The waist frame of a load-carrying exoskeleton is split at the back. This part joins the halves and sets the frame's width. Distances are from the frame's middle.

- It slides into two box tubes, one from each side, with a bore 25.75 mm high and 9.875 mm thick and sharp inner corners.
- On the narrowest setting the tubes' open ends are at 10 mm, and their straight bores end at 119 mm, where the bends begin.
- Two M6 bolts cross each tube from front to back, at 24 and 76 mm on that setting.
- Each tube can be set 15 or 30 mm further out.
- The tightened bolts must not crush the tubes.
- Worst load: 45 N m of bending in the upright plane, with 270 N of shear.
- Outdoor use; 20 a year.

The bar has to fill the tubes, slide in them and offer three widths. Flat bar of 25.4 × 9.525 mm is a stock size and leaves 0.35 mm in the bore each way, enough for a powder coat. Under the bolts it backs the tube walls.

I use 6061-T6, sawn to 230 mm and drilled in a jig. Each half has six 6.6 mm holes, at 24, 39, 54, 76, 91 and 106 mm, so both bolts find a hole at every width. Separate holes fix the width positively, where a slot would rely on friction.

The ends at 115 mm stop 4 mm short of the bends. On the widest setting each tube still holds 75 mm of bar and both bolts. Through a hole the section modulus is about 1,006 mm³, so 45 N m gives 45 MPa, far below the alloy's yield.

The model, in CadQuery:

```python
"""Rear bar."""

import cadquery as cq

M6_CLEAR = 6.6
SIDE_BOLTS = (26, 46)
REAR_BOLTS = (24, 24 + 2 * SIDE_BOLTS[0])
BAR_HIGH = 25.4
BAR_THICK = 9.525
REAR_BAR = 230
WIDTH_SETTINGS = (0, 15, 30)  # added at each side: 310, 340 or 370 across the inside of the belt
REAR_BAR_HOLES = [side * (at + more) for side in (-1, 1) for at in REAR_BOLTS for more in WIDTH_SETTINGS]
length = REAR_BAR
holes = REAR_BAR_HOLES

bar = (
    cq.Workplane("XY")
    .box(length, BAR_HIGH, BAR_THICK)
    .faces(">Z")
    .workplane()
    .pushPoints([(x, 0) for x in holes])
    .hole(M6_CLEAR)
)

result = bar
```
